- Turns the pull of a shift cable into the sideways push of a derailleur cage.
- Datum: the main pivot's axis, seen from the front, and the link's front face. Positions hold at rest; the link then swings 66 degrees outward.
- Pivot bearing: a sleeve with a 7.9 mm end.
- Cage pin: a knurled 5.05 mm seat, pressed in, 8.9 mm inboard and 12.7 mm up.
- A plastic guide's 5.8 mm peg, 4.5 mm outboard and 12.8 mm up.
- Cable anchor: an M5 bolt 7.0 mm inboard, 17.1 mm down and 9.6 mm ahead of the face, its axis pointing inboard and 15 degrees down. The cable pulls up with 225 N at most; the bolt is tightened to 7 N m. Its nut pinches the cable against the anchor's outboard face, 3.4 mm behind the bolt. A finger on the nut, 5.7 mm below the bolt, needs a straight edge beside it to stop the nut turning.
- A return spring's leg needs an edge to press on near the anchor.
- A 0.8 mm wire passes 1.7 mm inboard and 19.4 mm up; keep 3 mm round it free. It moves with the cage, which stays upright as the link turns.
- Outdoors; 1,000,000 a year.

One plate can do all of this if the anchor is a tab folded forward from its lower end. The tab then stands edgewise to the cable, and 7 N m on the bolt bends its 9 mm neck in its own plane: 7000 / (2.5 × 9² / 6) = 207 MPa.

Beyond the fold the same torque bends the plate flatways. Over the 12 mm of width there, that is about 560 MPa, more than S355 bears. So the link is 2.5 mm S355, carbonitrided after forming. The cage pin's eye is kept soft, because a knurl won't bite into a hard case.

It is made in a progressive die, with a 2 mm bend radius, round outlines, and holes of 8, 5 and 6 mm for sleeve, pin and peg. The tab's top edge takes the spring's leg, and its straight lower edge stops the nut's finger. A hollow of 3 mm radius in the top edge clears the wire. Black zinc flake covers it.

CAD program (CadQuery, mm):

```python
"""Drive link. Bell crank on the main pin: the link pin above, the cable anchor below.

x runs inboard, y rearward and z up. The origin is on the main pin's axis, 42 mm ahead of the link's front face.
"""

from math import acos, atan2, cos, degrees, dist, radians, sin
import cadquery as cq


def polar(r, angle, about=(0, 0)):
    return about[0] + r * cos(radians(angle)), about[1] + r * sin(radians(angle))


def frame(origin, angle):
    """Axes turned by angle about origin: gives a function from their coordinates to the outer ones."""
    return lambda u, v: polar(v, angle + 90, polar(u, angle, origin))


LINK = 15.5
LEAN = 35
CRANK = polar(LINK, 90 - LEAN)
PIN_BORE = 5
END_PLAY = 0.5
ARM_Y = 45
DRIVE_T, DRIVE_BEND = 2.5, 2
DRIVE_Y = ARM_Y - END_PLAY - DRIVE_T  # front face of the drive link
SLEEVE_SEAT = 8
ANCHOR_TILT, ANCHOR_OUT, ANCHOR_DOWN, ANCHOR_Y, ANCHOR_R, ANCHOR_HOLE, ANCHOR_NECK = 15, 11.2, 14.7, 32.4, 5.4, 5.3, 9
anchor = frame((0, 0), -ANCHOR_TILT)
PINCH_OFF = 3.4
PEG = (-4.5, 12.8)
PEG_D = 6
CROOK_RELIEF = 1.5, 18.9, -3  # hollow in the top edge, from the main pin: it clears the wire that moves with the cage
ARM_EYE = 5


def across(point, y):
    """A point (x, z) of the front view, at y."""
    return point[0], y, point[1]


def tangent(a, b):
    """Where the common tangent leaves circle a and meets circle b, and the direction of its outward normal."""
    normal = degrees(atan2(b[1] - a[1], b[0] - a[0]) - acos((a[2] - b[2]) / dist(a[:2], b[:2])))
    return polar(a[2], normal, a), polar(b[2], normal, b), normal


def outline(sketch, *corners):
    """A wire on the workplane, bounded counter-clockwise by points (x, y) and arcs (centre x, centre y, radius; negative if hollow), joined by tangents."""
    circles = [(*c, 0)[:3] for c in corners]
    runs = [tangent(a, b) for a, b in zip(circles, circles[1:] + circles[:1])]
    sketch = sketch.moveTo(*runs[-1][1])
    for circle, before, after in zip(circles, runs[-1:] + runs[:-1], runs):
        if circle[2]:
            turn = (after[2] - before[2]) % 360 - (360 if circle[2] < 0 else 0)
            sketch = sketch.threePointArc(polar(circle[2], before[2] + turn / 2, circle), after[0])
        sketch = sketch.lineTo(*after[1])
    return sketch.close()


low, high = (anchor(ANCHOR_OUT - DRIVE_BEND, v - ANCHOR_DOWN - ANCHOR_R) for v in (0, ANCHOR_NECK))
reach = DRIVE_Y - DRIVE_BEND - ANCHOR_Y
out, along = across(anchor(1, 0), 0), across(anchor(0, 1), 0)

plate = (
    outline(
        cq.Workplane("XZ", origin=(0, DRIVE_Y + DRIVE_T, 0)),
        low,
        high,
        (*anchor(27, 0), -20),
        (*CRANK, ARM_EYE + 0.2),
        CROOK_RELIEF,
        (*PEG, PEG_D / 2 + DRIVE_T),
        (-27, -2, -20),
        (*anchor(4.5, 5 - ANCHOR_DOWN - ANCHOR_R), 5),
    )
    .moveTo(0, 0).circle(SLEEVE_SEAT / 2)
    .moveTo(*CRANK).circle(PIN_BORE / 2)
    .moveTo(*PEG).circle(PEG_D / 2)
    .extrude(DRIVE_T)
)

# the bend's section, swept along the neck
outer = DRIVE_BEND + DRIVE_T
centre = (0, -outer)
bend = (
    cq.Workplane(cq.Plane(origin=across(low, DRIVE_Y + DRIVE_T), xDir=out, normal=along))
    .moveTo(0, 0)
    .threePointArc(polar(outer, 45, centre), (outer, -outer))
    .lineTo(DRIVE_BEND, -outer)
    .threePointArc(polar(DRIVE_BEND, 45, centre), (0, -DRIVE_T))
    .close()
    .extrude(ANCHOR_NECK)
)

# the anchor's tab: x along the neck, y away from the bend
corner = across(anchor(ANCHOR_OUT, -ANCHOR_DOWN - ANCHOR_R), DRIVE_Y - DRIVE_BEND)
tab = (
    outline(
        cq.Workplane(cq.Plane(origin=corner, xDir=along, normal=out)),
        (0, 0),
        (ANCHOR_NECK, 0),
        (2 * ANCHOR_R - 1.5, reach - PINCH_OFF - 1, 1.5),
        (ANCHOR_R, reach, ANCHOR_R),
        (1.3, reach + ANCHOR_R - 1.3, 1.3),
    )
    .moveTo(ANCHOR_R, reach).circle(ANCHOR_HOLE / 2)
    .extrude(DRIVE_T)
)

result = plate.union(bend).union(tab)
```
